A drone's video transmitter is bolted to the floor plate near the tail and needs a protective hood that also carries a receiver's T antenna. Datum: floor's top face, under the middle of the flight boards; x across, y aft.

The board is up to 36 x 36 mm, centred at y 117, with parts up to 15 mm high. It runs hot and has leads on all sides. Two 5 mm round posts stand at (±18, 148); the hood should grip them. Another bracket uses the same posts from z 20 upward and rests on the hood. The floor has M2 holes at (±17, 88.5) and ends at y 152.

Hold the thin T antenna straight across, at least 25 mm behind the floor's end, with places for cable ties. It must survive knocks from gravel and branches. Quantity: 400 a year.

Knocks and a grip on plain posts both favour a soft material, so the hood is one TPU moulding. Sleeves bored 4.8 mm stretch over the 5 mm posts, and two feet take M2 screws at the front.

The pocket is 36.6 mm square, with 1.7 mm walls and a 1.6 mm roof whose top is at z 20, where the next bracket rests. That leaves 18.4 mm inside. Heat and leads need openings: the front and rear walls have 24 mm gaps, the side walls are open above a 2.4 mm sill, and the roof has a window.

Two arms run aft from the sleeves and hold the antenna in 4 mm cross holes at y 181.5, which is 29.5 mm behind the floor. They taper from 8 to 5.5 mm wide and are 6.4 mm high. Solid, they would be thick lumps in the mould, so they are cored from below to 1.5 mm walls. Each has two 2.2 mm holes for ties. Sleeves and cores have 0.5° of draft.

The part in FreeCAD (millimetres):

```python
"""Transmitter cradle. In the frame's plan, with z = 0 on the bottom plate."""

import math

import FreeCAD as App
import Part
from FreeCAD import Vector

M2_HOLE = 2.2
LEAD_IN = 0.4
SQUEEZE = 0.2  # a TPU piece is this much tighter than what it grips
DRAFT = 0.5  # on sleeves and cored pockets; the other soft faces strip from the mould without
STANDOFF_D = 5
TAIL_POST = (18, 148)
VTX_Y = 117  # middle of the transmitter bay and its holes
VTX_POCKET = 36.6  # for boards to 36 x 36
CRADLE_H, CRADLE_ROOF_T, CRADLE_X = 20, 1.6, 20
CRADLE_WALL = CRADLE_X - VTX_POCKET / 2
CRADLE_FRONT_Y, CRADLE_REAR_Y = VTX_Y - CRADLE_X, VTX_Y + CRADLE_X
CRADLE_GATE_X = 12  # half the opening in the front and rear walls
SIDE_Y, SIDE_RAKE, SILL_T = (105, 131.5), 2.5, 2.4  # the opening in each side wall
SLEEVE_D, SLEEVE_BORE = 8.6, STANDOFF_D - SQUEEZE
CRADLE_ROOF = [(0, 103.5), (4, 103, 2), (11, CRADLE_FRONT_Y, 1), (CRADLE_X, CRADLE_FRONT_Y), (CRADLE_X, SIDE_Y[0]), (18, SIDE_Y[0]),
               (14.5, 108, 1), (14.5, 127, 1), (18, SIDE_Y[1]), (CRADLE_X, SIDE_Y[1]), (CRADLE_X, TAIL_POST[1]), (14, TAIL_POST[1]),
               (7, 137.5, 3), (0, 135.5, 3)]
CRADLE_WINDOW = [(0, 110.5), (5.5, 110.5, 2), (8.5, 114, 2), (8.5, 124.5, 2), (5.5, 128, 2), (0, 128)]
CRADLE_FOOT, CRADLE_FOOT_R, CRADLE_FOOT_T, CRADLE_NECK = (17, 88.5), 3.4, 3.4, 5
FORK_X, FORK_ROOT_W, FORK_TIP_W, FORK_H = 22.6, 8, 5.5, 6.4
FORK_TIES = [(19.5, 156.5), (19.5, 167.5)]
FORK_HOLE_Y, FORK_HOLE_D = 181.5, 4  # takes the T antenna of a 915 MHz receiver
FORK_CHANNEL, FORK_WALL = (153.5, 177.5), 1.5  # cored from below


def outline(corners, z=0):
    """A face through corners (x, y) or (x, y, radius)."""
    points = [Vector(c[0], c[1], z) for c in corners]
    ends, arcs = [], []
    for i, corner in enumerate(corners):
        p = points[i]
        if len(corner) == 2:
            ends.append((p, p))
            continue
        radius = corner[2]
        back = (points[i - 1] - p).normalize()
        ahead = (points[(i + 1) % len(points)] - p).normalize()
        half_angle = back.getAngle(ahead) / 2
        reach = radius / math.tan(half_angle)
        middle = p + (back + ahead).normalize() * (radius / math.sin(half_angle) - radius)
        ends.append((p + back * reach, p + ahead * reach))
        arcs.append((i, middle))
    arcs = dict(arcs)
    edges = []
    for i, (start, end) in enumerate(ends):
        if i in arcs:
            edges.append(Part.Arc(start, arcs[i], end).toShape())
        edges.append(Part.LineSegment(end, ends[(i + 1) % len(ends)][0]).toShape())
    return Part.Face(Part.Wire(edges))


def flipped(corners):
    """The same corners on the other side of the centre line x = 0."""
    return [(-c[0], *c[1:]) for c in corners]


def symmetric(half):
    """The whole outline from its right half; a plain point on the centre line is no corner."""
    half = [c for c in half if c[0] or len(c) == 3]
    return half + flipped([c for c in half if c[0]])[::-1]


def both_sides(*points):
    return [(side * x, y) for x, y in points for side in (1, -1)]


def sleeve_radius(height):
    """The wide end of a drafted sleeve."""
    return SLEEVE_D / 2 + height * math.tan(math.radians(DRAFT))


def fork_inside(y):
    """The x of an antenna arm's inner flank."""
    return FORK_X - FORK_ROOT_W + (FORK_ROOT_W - FORK_TIP_W) * (y - TAIL_POST[1]) / (FORK_HOLE_Y + FORK_H / 2 - TAIL_POST[1])


def channel_section(z):
    """The drafted channel of an antenna arm at height z."""
    inset = z * math.tan(math.radians(DRAFT))
    front, rear = FORK_CHANNEL[0] + inset, FORK_CHANNEL[1] - inset
    outside = FORK_X - FORK_WALL - inset
    points = [Vector(outside, front, z), Vector(outside, rear, z),
              Vector(fork_inside(rear) + FORK_WALL + inset, rear, z),
              Vector(fork_inside(front) + FORK_WALL + inset, front, z)]
    return Part.makePolygon(points + points[:1])


post_y, fork_end, under = TAIL_POST[1], FORK_HOLE_Y + FORK_H / 2, CRADLE_H - CRADLE_ROOF_T

# Side wall with its opening, and the wings of the front and rear walls
profile = [(CRADLE_FRONT_Y, 0), (post_y, 0), (post_y, under), (SIDE_Y[1], under), (SIDE_Y[1], SILL_T),
           (SIDE_Y[0] + SIDE_RAKE, SILL_T), (SIDE_Y[0], under), (CRADLE_FRONT_Y, under)]
points = [Vector(CRADLE_X - CRADLE_WALL, y, z) for y, z in profile]
side_wall = Part.Face(Part.makePolygon(points + points[:1])).extrude(Vector(CRADLE_WALL, 0, 0))
wings = [Part.makeBox(CRADLE_X - CRADLE_GATE_X, CRADLE_WALL, under, Vector(CRADLE_GATE_X, y, 0))
         for y in (CRADLE_FRONT_Y, CRADLE_REAR_Y - CRADLE_WALL)]

# Foot
foot_at = Vector(*CRADLE_FOOT, 0)
foot = Part.makeBox(CRADLE_NECK, CRADLE_FRONT_Y - CRADLE_FOOT[1], CRADLE_FOOT_T,
                    Vector(CRADLE_X - CRADLE_NECK, CRADLE_FOOT[1], 0))
foot = foot.fuse(Part.makeCylinder(CRADLE_FOOT_R, CRADLE_FOOT_T, foot_at))
foot = foot.cut(Part.makeCylinder(M2_HOLE / 2, CRADLE_FOOT_T, foot_at))

# Antenna arm
x = FORK_X - FORK_ROOT_W
root_low, root_high = Vector(x, post_y, 0), Vector(x, post_y, FORK_H)
tip_low, tip_high = Vector(x, FORK_HOLE_Y, 0), Vector(x, FORK_HOLE_Y, FORK_H)
arm = Part.Face(Part.Wire([
    Part.LineSegment(root_low, tip_low).toShape(),
    Part.Arc(tip_low, Vector(x, fork_end, FORK_H / 2), tip_high).toShape(),
    Part.LineSegment(tip_high, root_high).toShape(),
    Part.LineSegment(root_high, root_low).toShape(),
])).extrude(Vector(FORK_ROOT_W, 0, 0))
arm = arm.cut(Part.makeCylinder(FORK_HOLE_D / 2, FORK_ROOT_W, Vector(x, FORK_HOLE_Y, FORK_H / 2), Vector(1, 0, 0)))
flank = [(fork_inside(post_y), post_y), (fork_inside(fork_end), fork_end), (fork_inside(post_y), fork_end)]
arm = arm.cut(outline(flank).extrude(Vector(0, 0, FORK_H)))
channel = Part.makeLoft([channel_section(0), channel_section(FORK_H - FORK_WALL)], True, True)
arm = arm.cut(channel)
for x, y in FORK_TIES:
    arm = arm.cut(Part.makeCylinder(M2_HOLE / 2, FORK_H, Vector(x, y, 0)))
sleeve = Part.makeCone(sleeve_radius(CRADLE_H), SLEEVE_D / 2, CRADLE_H, Vector(*TAIL_POST, 0))

half = side_wall.multiFuse([*wings, foot, arm, sleeve]).removeSplitter()

# Roof
roof = outline(symmetric(CRADLE_ROOF), under).extrude(Vector(0, 0, CRADLE_ROOF_T))
roof = roof.cut(outline(symmetric(CRADLE_WINDOW), under).extrude(Vector(0, 0, CRADLE_ROOF_T)))

cradle = roof.multiFuse([half, half.mirror(Vector(0, 0, 0), Vector(1, 0, 0))]).removeSplitter()
for x, y in both_sides(TAIL_POST):
    cradle = cradle.cut(Part.makeCylinder(SLEEVE_BORE / 2, CRADLE_H, Vector(x, y, 0)))
    cradle = cradle.cut(Part.makeCone(SLEEVE_BORE / 2 + LEAD_IN, SLEEVE_BORE / 2, LEAD_IN, Vector(x, y, 0)))

result = cradle
Part.show(result)
```
